- One sits at each end of a servo motor's rotor and takes putty to balance it, for 6,000 rpm.
- Shaft seat: 16.04 mm, reached from the rear; the ring is pressed on and must stay tight at 100 °C.
- It bears on an iron core 26 mm across. Magnets round that core reach 32 mm and end 0.25 mm short of its face; their field must not be short-circuited.
- The front ring also bears on a 19 mm collar of the shaft.
- The winding's resin round it has a bore of 33.4 mm.
- Putty goes in from the free end, at any angle.
- 120,000 a year.

A plain steel ring beside the magnets would lead their field from pole to pole, so this one is non-magnetic stainless. Pressing and sintering form ring and holes together, and the bore is sized afterwards.

The outside is 31 mm, which leaves 1.2 mm to the resin all round. Ten holes of 2.5 mm on a 24 mm circle hold the putty. They are 36° apart, so two neighbours, filled unequally, can correct at any angle between them. Beside a hole at least 2.2 mm of metal remains, toward the bore as well as the rim.

At 3.5 mm thick, the ring has a long enough seat to press on squarely. Only its leading end has a chamfer, 0.4 mm, because both rings go on from the same side.

CAD program (build123d, mm):

```python
"""Balance ring."""

from build123d import *

ROTOR_BORE = 16
BORE_LEAD = 0.4
POLES = 10
BALANCE_OD, BALANCE_T, BALANCE_PCD, BALANCE_HOLE = 31, 3.5, 24, 2.5
UP = (Align.CENTER, Align.CENTER, Align.MIN)

with BuildPart() as ring:
    Cylinder(BALANCE_OD / 2, BALANCE_T, align=UP)
    with Locations(Rot(180, 0, 0)):
        CounterSinkHole(ROTOR_BORE / 2, ROTOR_BORE / 2 + BORE_LEAD, counter_sink_angle=90)
    with PolarLocations(BALANCE_PCD / 2, POLES):
        Hole(BALANCE_HOLE / 2)  # for balancing putty

result = ring.part
```
